A position sensor in a servo must follow the output gear without lost motion, since any play here becomes an error at the horn. This small coupling sits in a round-ended socket in the steel gear, 5 × 3.2 mm and 2.8 mm deep, opening downward at z = 0. The sensor's shaft comes up from below and ends in a flat blade, 3 mm wide and 1.2 mm thick, which reaches from z −0.3 to 2.5 with its width along the socket's length. Only the sensor's light drag passes through. During assembly the gear is lowered over the blade unseen and may be slightly out of line. Some grease is about, and 30,000 couplings are used a year.

The coupling must be tight on both sides yet go together blind. That suits a soft moulding, and PA6 gives enough to take up the tolerances of socket and blade.

Its outline is the socket's plus 0.09 mm in length and width, so it presses in and stays there. It is 2.8 mm high and fills the socket's depth; the leading edge has a 0.2 mm chamfer.

In the gear the slot is about 1.3 mm wide, a loose fit for the blade. Four small round ribs narrow it to 1.11 mm, which squeezes the blade by 0.045 mm on each face. They remove the play with much less force than a slot tight over its whole length.

The slot is moulded wider than that, at 3.2 × 1.39 mm with 1.2 mm between the ribs. As the coupling is pressed in, the socket pushes each long wall inward by about 0.045 mm, and the open slot gives way. A slot moulded at 1.3 mm would close to about 1.21 mm and the gap between its ribs to 1.02 mm: the squeeze would double to 0.09 mm on each face, and the walls would clear the blade by only 0.005 mm a side, less than a moulding can hold.

At the mouth the slot widens to 1.9 mm in a funnel with 60° sides, which turns a slightly misplaced blade into line as the gear comes down. The slot runs right through, so a plain core can form it.

The model, in OpenSCAD:

```openscad
// Potentiometer key.

$fn = 96;

eps = 0.01;

PILOT_PLAY = 0.05;
EDGE = 0.1;  // the blade's play at each end of the slot, and half the key's chamfer
KEY_L = 5;
KEY_W = 3.2;
KEY_H = 2.8;
KEY_GRIP = 0.09;
// the mouth of the key's slot
FUNNEL_W = 1.9;
FUNNEL_H = 0.8;
FUNNEL_ANGLE = 60;
// ribs in the key squeeze the blade, so that it has no play
CRUSH_R = 0.3;
CRUSH = 0.045;
CRUSH_PITCH = 1.6;
POT_SHAFT_D = 3;
POT_BLADE_T = 1.2;

// The key's slot for the potentiometer's blade, with its ribs and a funnel that turns the blade into line.
module key_slot() {
    length = POT_SHAFT_D + 2 * EDGE;
    blade = POT_BLADE_T + KEY_GRIP;  // the socket closes the slot by the grip as the key is pressed in
    funnel_top = FUNNEL_W - 2 * FUNNEL_H / tan(FUNNEL_ANGLE);

    translate([0, 0, -eps])
        linear_extrude(KEY_H + 2 * eps)
            difference() {
                square([length, blade + 2 * PILOT_PLAY], center = true);
                for (x = [-1, 1], y = [-1, 1])
                    translate([x * CRUSH_PITCH / 2, y * (blade / 2 + CRUSH_R - CRUSH)])
                        circle(CRUSH_R);
            }

    rotate([90, 0, 90])
        linear_extrude(length, center = true)
            polygon([
                [-FUNNEL_W / 2, -eps],
                [FUNNEL_W / 2, -eps],
                [FUNNEL_W / 2, 0],
                [funnel_top / 2, FUNNEL_H],
                [-funnel_top / 2, FUNNEL_H],
                [-FUNNEL_W / 2, 0]
            ]);
}

module key_body() {
    r = (KEY_W + KEY_GRIP) / 2;
    hull()
        for (side = [-1, 1])
            translate([side * (KEY_L - KEY_W) / 2, 0, 0]) {
                cylinder(h = KEY_H - 2 * EDGE, r = r);
                cylinder(h = KEY_H, r = r - 2 * EDGE);
            }
}

difference() {
    key_body();
    key_slot();
}
```
